A robot needs a centre piece for its nose that covers a loudspeaker and holds a depth camera. Origin: the floor at mid-robot, x forward, z up. It stands on a deck at z 292 with M4 threads at x 350, y ±68. Behind it is a wall at x 358, below it a sensor bar whose top is at z 205. Lamp housings leave it ±119 mm at z 293, and ±91 from z 321 up to their top, which rises from z 353 at x 372 to z 361 at x 404; over that top it has ±123. Above it is the hood, the front of the upper shell, whose edge rises from z 361 at x 369 to z 368 at x 404 and runs on level; a foam strip under that edge needs a gap of 2 mm. The speaker's cone, 52 mm across, is centred at z 250. The camera is 90 x 19 x 20 mm, with a 76 x 10 front that looks out at z 349.5, and M3 screw ears at y ±52. A dark acrylic strip, 182 x 19 x 2 mm, surrounds that front. A pressed bumper comes back to x 419. Outdoors, 100 a year.

Camera seat, grille, ledge and slanted faces in one piece would need a mould with slides. At 100 a year it is printed in PA12 powder, which needs no tool, and painted.

The shell starts 0.5 mm off the wall and the bar, with front walls about 4 mm thick. Where the wall behind the acrylic strip stands on the one below, 3.6 mm are left, because the underside of the step's lip starts at z 336; from z 338 it would leave only 2.2. A 4 mm ledge lies on the deck under two M4 screws. Its front edge runs on into the front wall, to x 394 in the middle and about as deep at the corners. If it ended at x 391, 1.5 mm short of that wall, it would hold the shell by the cheeks alone, over some 20 mm on each side, and spray from the grille could rise through the gap. In front of the cone are 15 rows of slots, 2.2 mm high at a pitch of 4.6, which leaves webs of 2.4. They open about 22 cm², as much as the cone's own area, and a 4 mm rib down the middle stiffens the webs. The field round them is sunk 0.8 mm.

The camera screws on from behind, into M3 inserts, and looks through a slot 1 mm larger all round. The acrylic strip lies in a step under a projecting brow. The step is 19.5 mm high at its back, 0.5 more than the strip, and the brow's ends clear the lamp housings' tops by the same 0.5 mm. With its underside level with those tops, the step would be 19.0 mm high, which leaves nothing for the print's scatter and the paint. The brow's front stays about 2 mm behind the pressed bumper.

The part in FreeCAD (millimetres):

```python
"""Nose cowl."""

import math
import FreeCAD as App
import Part
from FreeCAD import Vector

CLEAR = {3: 3.4, 4: 4.5, 5: 5.5, 6: 6.6, 8: 9, 10: 11}
DECK_Z = 288
DECK_T = 4
DECK_TOP = DECK_Z + DECK_T
TUB_X = 358
BAR_Z = (152, 205)
SKIN_R = 10
SEAM_GAP = 0.5
SEAL_GAP = 2
ROOF_Z = 453
NOSE_CORNER, HOOD_TOP = (416, 133, 372), (234, 142, ROOF_Z)
SEAM = [(-390, 404), (-373, 404), (-359, 377), (-256, 408), (-215, 408), (140, 358), (335, 345), (369, 361), (404, 368), (430, 368)]  # x, z of the upper shell's edge
BROW_EDGE, BROW_Y = [(331, 338), (339, 336), (372, 353), (404, 361), (430, 361)], 123
FLANK_TIP = (333.5, 343)
COWL_SCREWS = [(350, -68), (350, 68)]
NOSE_FOOT = 4
COWL_Y, COWL_BACK, VISOR_X, VISOR_Z = 91, TUB_X + 0.5, 396, (340, 361)
COWL = [(398, 78, 302), (392, COWL_Y, 321), (394, 86, 314), (378, 121, 290), (388, 107, 281), (382, 69, 207), (375, 81, BAR_Z[1] + 0.5), (381, 68, BAR_Z[1] + 0.5),
        (COWL_BACK, 121, 290), (COWL_BACK, 79, BAR_Z[1] + 0.5), (COWL_BACK, COWL_Y, 321)]
GRILLE_Z, GRILLE_ROWS, GRILLE_PITCH, GRILLE_SLOT, GRILLE_W = 256, 15, 4.6, 2.2, 39
COWL_PANEL, COWL_PANEL_DEEP = [(71, 296), (63, 214)], 0.8  # y, z of the sunk field round the grille
CAMERA_SLOT, CAMERA_Z, CAMERA_SCREW_Y = (76, 10), 349.5, 52


def sides(points):
    """Points of the left side, and their mirror images."""
    return [*points, *[(p[0], -p[1], *p[2:]) for p in reversed(points)]]


def outline(points, radius=0):
    corners = [Vector(*p) for p in points]
    if not radius:
        return Part.Face(Part.makePolygon(corners + corners[:1]))
    arcs = []
    for i, corner in enumerate(corners):
        u = (corners[i - 1] - corner).normalize()
        v = (corners[(i + 1) % len(corners)] - corner).normalize()
        half = u.getAngle(v) / 2
        reach = radius / math.tan(half)
        middle = corner + (u + v).normalize() * (radius / math.sin(half) - radius)
        arcs.append((corner + u * reach, middle, corner + v * reach))
    edges = []
    for i, arc in enumerate(arcs):
        edges.append(Part.Arc(*arc).toShape())
        edges.append(Part.LineSegment(arc[2], arcs[(i + 1) % len(arcs)][0]).toShape())
    return Part.Face(Part.Wire(edges))


def across(points, half):
    """A profile of x, z points, extruded that far to each side."""
    return outline([(x, -half, z) for x, z in points]).extrude(Vector(0, 2 * half, 0))


def hull(points):
    """The convex solid round the points."""
    points = [Vector(*p) for p in points]
    count = len(points)
    faces = {}
    for i in range(count):
        for j in range(i + 1, count):
            for k in range(j + 1, count):
                a, b, c = points[i], points[j], points[k]
                normal = (b - a).cross(c - a)
                if normal.Length < 1e-6:
                    continue
                normal.normalize()
                heights = [normal.dot(p - a) for p in points]
                if max(heights) > 1e-6 and min(heights) < -1e-6:
                    continue
                flat = tuple(n for n, h in enumerate(heights) if abs(h) < 1e-6)
                if flat in faces:
                    continue
                if max(heights) > 1e-6:
                    normal = normal * -1
                u = (b - a).normalize()
                v = normal.cross(u)
                middle = Vector(0, 0, 0)
                for n in flat:
                    middle = middle + points[n] * (1 / len(flat))
                ring = sorted((points[n] for n in flat),
                              key=lambda p: math.atan2((p - middle).dot(v), (p - middle).dot(u)))
                faces[flat] = outline(ring)
    solid = Part.Solid(Part.Shell(list(faces.values())))
    if solid.Volume < 0:
        solid.reverse()
    return solid


def lowered(points):
    return [(x, z - SEAL_GAP) for x, z in points]


def brow_section():
    under = [(x, z + SEAM_GAP) for x, z in BROW_EDGE]  # clear of the lamp housings' tops and the acrylic strip
    return [*under, *reversed(lowered(SEAM[7:])), *lowered(SEAM[6:7]), (FLANK_TIP[0] + SEAM_GAP, FLANK_TIP[1])]


def brow(back):
    """The bright rim under the hood's edge, in front of that x."""
    # hood and brow of the body, with the edge between them rounded
    nose = across([(HOOD_TOP[0], ROOF_Z), (NOSE_CORNER[0], NOSE_CORNER[2]), (NOSE_CORNER[0] + 2, 335), (HOOD_TOP[0], 335)], BROW_Y + 10)
    edge = [e for e in nose.Edges
            if abs(e.CenterOfMass.x - NOSE_CORNER[0]) < 0.01 and abs(e.CenterOfMass.z - NOSE_CORNER[2]) < 0.01]
    nose = nose.makeFillet(SKIN_R, edge)
    plan = Part.makeBox(440 - back, 2 * BROW_Y, 400, Vector(back, -BROW_Y, 0))
    return across(brow_section(), 300).common(plan).common(nose)


room = [(394, 76, 301), (388, COWL_Y - 4, 319), (375, 116, 289), (384.5, 104, 281), (378.5, 67, 210), (373, 78, 209), (350, 116, 289), (350, 76, 209), (350, COWL_Y - 4, 319)]
low, high = VISOR_Z
(x1, _, z1), (x0, _, z0) = COWL[0], COWL[5]
field = [(x0 + (x1 - x0) * (z - z0) / (z1 - z0), y, z) for y, z in sides(COWL_PANEL)]
front = Vector(z1 - z0, 0, x0 - x1).normalize()

cowl = hull(sides(COWL))
panel = outline(field, 3).translated(front * -COWL_PANEL_DEEP).extrude(front * (2 * COWL_PANEL_DEEP))
cowl = cowl.cut(panel)

visor = across([(COWL_BACK, 314), (393, 314), (391, 319), (391, low - 4), (VISOR_X + 2, low - 1), (VISOR_X + 2, low), (VISOR_X, low), (VISOR_X, high + 1),
                (VISOR_X - 7, high + 1), (VISOR_X - 7, low - 1), (COWL_BACK, low - 1)], COWL_Y)
cowl = cowl.fuse(visor).removeSplitter()
cowl = cowl.fuse(brow(VISOR_X - 7)).removeSplitter()
cowl = cowl.cut(hull(sides(room)))
cowl = cowl.cut(Part.makeBox(58, 2 * COWL_Y - 8, 24, Vector(COWL_BACK - 29, 4 - COWL_Y, low - 28)))

# the ledge that lies on the deck and runs on into the front wall
ledge = outline([(x, y, DECK_TOP) for x, y in sides([(342, 60), (342, 80), (COWL_BACK + 1, 88), (COWL_BACK + 1, 114), (378, 114), (387, 99), (391.5, 88), (394, 76)])])
ledge = ledge.extrude(Vector(0, 0, NOSE_FOOT))
for x, y in COWL_SCREWS:
    ledge = ledge.cut(Part.makeCylinder(CLEAR[4] / 2, NOSE_FOOT + 2, Vector(x, y, DECK_TOP - 1)))
cowl = cowl.fuse(ledge).removeSplitter()

cuts = []
for k in range(GRILLE_ROWS):
    up = (k - (GRILLE_ROWS - 1) / 2) * GRILLE_PITCH
    length = GRILLE_W * (1 - (abs(up) / 44) ** 4) - 2
    for y in (2, -2 - length):
        cuts.append(Part.makeBox(30, length, GRILLE_SLOT, Vector(378, y, GRILLE_Z + up - GRILLE_SLOT / 2)))
width, height = CAMERA_SLOT[0] + 2, CAMERA_SLOT[1] + 2
slot = Part.makeBox(30, width, height, Vector(378, -width / 2, CAMERA_Z - height / 2))
cuts.append(slot.makeFillet(3, [e for e in slot.Edges if e.BoundBox.XLength > 29]))
for y in (-CAMERA_SCREW_Y, CAMERA_SCREW_Y):
    cuts.append(Part.makeCylinder(2, 5.5, Vector(VISOR_X - 7, y, CAMERA_Z), Vector(1, 0, 0)))  # for M3 inserts
cowl = cowl.cut(cuts)

result = cowl.removeSplitter()
Part.show(result)
```
